A toothed belt runs along each side of a robot's forearm and needs a cover that seals against coolant on a gasket, 0.8 mm thick when pressed. Along the forearm from the elbow axis and across from the forearm's centreline, the joint's outline is a taut line round circles of radius 41 mm at (320, 0), 30 at (248, ±19) and 6 at (93, ±43), with M4 threads at (93, ±43.5), (196, ±43.5), (258.8, ±42.5), (298.3, ±38.1), (337.8, ±30.7), (355.5, 0) and (92.5, 25), the last mirrored to -25 on the other side. Pulley ends stand 9 mm above the joint face on the centreline, at 164 on one side and 215 on the other, a shaft end stands 7 mm above it at 320, and 6,000 covers are needed a year.

The thread patterns are mirror images, so one cover turned over fits both sides and one die makes all 6,000. It is cast in A380 and painted.

A nearly upright rim, 4.8 mm high, runs into one smooth crown that rises to 12.2 mm. With a 2.5 mm wall the ceiling lies 9.7 mm above the cover's base, and 10.5 mm above the joint with the gasket. The highest pulley end, 9 mm, clears it by 1.5 mm at either position.

The rim is 4 mm wide at the joint. Twelve bosses carry cast screw holes and round head seats, 8 mm across and 5 mm above the base. The heads stand partly proud of the crown, which keeps the seats shallow. Two small round pips sit on the crown near the wrist.

The part in CadQuery (millimetres):

```python
"""Forearm cover."""

import math
import cadquery as cq

FOREARM = 320
WRIST = (FOREARM, 0)
DIE_WALL = 2.5
DRAFT = 1
CORE_DRAFT = 3
SEAM = 0.8
RIM = 5.5  # from a cover's edge to its screws
CLEAR = {3: 3.4, 4: 4.5, 5: 5.5, 10: 11}
COVER_SEAT = 5
FOREARM_START = 87
FORE_TOP, FORK_ROOT = 49, 248
FORE = [(*WRIST, 41), (248, FORE_TOP - 30, 30), (FOREARM_START + 6, FORE_TOP - 6, 6), (FOREARM_START + 6, 6 - FORE_TOP, 6), (248, 30 - FORE_TOP, 30)]
FORE_SEAM = 44
FORE_CROWN = 57
FORE_COVER = [(0.5, 4.8), (14, 9.6), (27, FORE_CROWN - FORE_SEAM - SEAM)]  # the cover's crown: inset, height
FORE_SCREWS = [
    (93, -43.5), (93, 43.5),
    (196, -43.5), (196, 43.5),
    (258.8, -42.5), (258.8, 42.5),
    (298.3, -38.1), (298.3, 38.1),
    (92.5, 25),
    (337.8, -30.7), (337.8, 30.7),
    (355.5, 0),
]
COVER_PIPS = [(FOREARM, -35), (FOREARM, 35)]


def slope(angle):
    return math.tan(math.radians(angle))


def taut(outline, height):
    """The closed line drawn taut around the circles of an outline, at a height."""
    spans = []
    for (x, y, r), (u, v, s) in zip(outline, outline[1:] + outline[:1]):
        angle = math.atan2(v - y, u - x) - math.acos((r - s) / math.hypot(u - x, v - y))
        out = cq.Vector(math.cos(angle), math.sin(angle), 0)
        spans.append((cq.Vector(x, y, height) + out * r, cq.Vector(u, v, height) + out * s))
    edges = []
    for (a, b), (c, _) in zip(spans, spans[1:] + spans[:1]):
        edges += [cq.Edge.makeLine(a, b), cq.Edge.makeTangentArc(b, b - a, c)]
    return cq.Wire.assembleEdges(edges)


def bosses(places, radius, z, height, draft=CORE_DRAFT):
    """Drafted bosses that start at z and widen over their height, downward if it is negative."""
    length = abs(height)
    cone = cq.Solid.makeCone(
        radius, radius + length * slope(draft), length,
        cq.Vector(0, 0, z), cq.Vector(0, 0, math.copysign(1, height)),
    )
    return cq.Workplane("XY").pushPoints(places).eachpoint(lambda at: cone.moved(at))


def forearm_crown(rows):
    """An upright rim, and one smooth crown that rises from it through rows of (inset, height)."""
    def outline(inset):
        return [(x + inset, z - math.copysign(inset, z), r) if x < FORK_ROOT else (x, z, r - inset) for x, z, r in FORE]

    rim = cq.Solid.makeLoft([taut(outline(inset), height) for inset, height in ((rows[0][0] - 0.5, 0), rows[0])], True)
    crown = cq.Solid.makeLoft([taut(outline(inset), height) for inset, height in rows])
    return cq.Workplane(obj=rim).union(cq.Workplane(obj=crown))


room = forearm_crown([(4.5, 3.8), *[(inset, height - DIE_WALL) for inset, height in FORE_COVER[1:]]])
room = room.cut(bosses(FORE_SCREWS, RIM - 0.5, 0, 8, 8))

pip = (
    cq.Workplane(obj=cq.Solid.makeCone(3.6, 3.3, 5, cq.Vector(0, 0, COVER_SEAT - 0.5)))
    .faces(">Z").edges().fillet(0.8)
)

part = forearm_crown(FORE_COVER)
for x, y in COVER_PIPS:
    part = part.union(pip.translate((x, y, 0)))

result = (
    part.cut(room)
    .cut(bosses(FORE_SCREWS, 4, COVER_SEAT, 5))
    .cut(bosses(FORE_SCREWS, CLEAR[4] / 2, COVER_SEAT + 1, -(COVER_SEAT + 2), DRAFT))
)
```
